Two battery terminals on a drone's distribution board are live at 25 V with very high current behind them. They stand in an open-topped insulating shroud. Design its cover, so that a dropped screw can't short them.

Datum: the board's centre and upper face. The shroud's top edge is at 10.6 mm. Its walls are 1.2 mm, round pockets of 10.6 mm bore at (±15.5, -58) and along channels 6.8 mm wide that run to y = -82; a bridge joins the channels there. Each channel holds a cable lug whose barrel lies from y = -67 to -79, with its top at 7.6 mm. Screw heads in the pockets reach 10.4 mm.

One M3 × 10 screw at (0, -86) holds cover, shroud and the 2 mm board to a spacer below. Round it the shroud is only a floor, 1.2 mm thick and of 5.2 mm radius; no wall stands there but the bridge, which is hollowed to 4.3 mm radius about the screw. A metal sheet lies 12.5 mm above the board. One per aircraft, 40 a year.

The cover must insulate, and it combines a plate, ribs and a well in small numbers, so it is sintered in PA12, top down, with no tool.

The plate is 1 mm thick and follows the shroud's outline. Its top is at 11.6 mm, which leaves 0.9 mm under the metal sheet, and its underside clears the terminal screws.

A single screw would let the cover turn. So a rib, 6.2 mm wide and 6 mm long, drops into each channel with 0.3 mm of play at each side. It ends 0.6 mm above the lug's barrel and doesn't press on it.

An M3 × 10 screw can't reach the spacer from the top of the cover. The cover therefore has a well of 4 mm radius that goes down to the shroud's floor. The screw's head sits on the well's 1.2 mm bottom, and 5.6 mm of thread is left for the spacer.

The model, in CadQuery:

```python
"""Terminal lid. About the board's centre, with z = 0 on its upper face; a rib in each channel holds it square, and the board's screw stands in its well."""

import cadquery as cq

M3_CLEAR = 3.4
PDB_TAB_SCREW = (0, -86)
MAIN_AT = (15.5, -58)
TERMINAL_H = 6
LUG_W = 10
LUG_T = 1.6
LUG_BARREL = (4.5, 6.2, 12)
LUG_L = 21
SHROUD_H, SHROUD_WALL, SHROUD_PLAY, SHROUD_END, LID_T = 10.6, 1.2, 0.3, -82, 1
TERMINAL_HOLES = [(s * MAIN_AT[0], MAIN_AT[1]) for s in (1, -1)]


def lug_room(wall=0):
    """About the board's middle: round each terminal, and along its lug's barrel."""
    margin = 2 * (SHROUD_PLAY + wall)
    lug_length = LUG_L - LUG_BARREL[2]
    barrel_length = MAIN_AT[1] - SHROUD_END
    return (
        cq.Workplane("XY", origin=(0, 0, SHROUD_H))
        .pushPoints(TERMINAL_HOLES)
        .circle((LUG_W + margin) / 2)
        .extrude(LID_T)
        .pushPoints([(x, y - lug_length / 2) for x, y in TERMINAL_HOLES])
        .rect(LUG_W + margin, lug_length)
        .extrude(LID_T)
        .pushPoints([(x, y - barrel_length / 2) for x, y in TERMINAL_HOLES])
        .rect(LUG_BARREL[1] + margin, barrel_length)
        .extrude(LID_T)
    )


def shroud_plate():
    """Two channels, and a bridge between their ends with an eye for the board's screw."""
    return (
        lug_room(SHROUD_WALL)
        .pushPoints([(0, SHROUD_END + SHROUD_WALL)])
        .rect(2 * MAIN_AT[0], 2 * SHROUD_WALL)
        .extrude(LID_T)
        .pushPoints([PDB_TAB_SCREW])
        .circle(SHROUD_END - PDB_TAB_SCREW[1] + SHROUD_WALL)
        .extrude(LID_T)
    )


def post(radius, height, z):
    return cq.Workplane("XY", origin=(*PDB_TAB_SCREW, z)).circle(radius).extrude(height)


well = SHROUD_END - PDB_TAB_SCREW[1]
ribs = (
    cq.Workplane("XY", origin=(0, 0, SHROUD_H))
    .pushPoints([(x, y - LUG_L + LUG_BARREL[2] / 2) for x, y in TERMINAL_HOLES])
    .rect(LUG_BARREL[1], LUG_BARREL[2] / 2)
    .extrude(TERMINAL_H + LUG_T + 2 * SHROUD_PLAY - SHROUD_H)
)
lid = (
    shroud_plate()
    .union(ribs)
    .union(post(well, SHROUD_H - SHROUD_WALL, SHROUD_WALL))
    .cut(post(M3_CLEAR / 2, SHROUD_H, SHROUD_WALL))
    .cut(post(well - LID_T, SHROUD_H, 2 * SHROUD_WALL))
)

result = lid
```
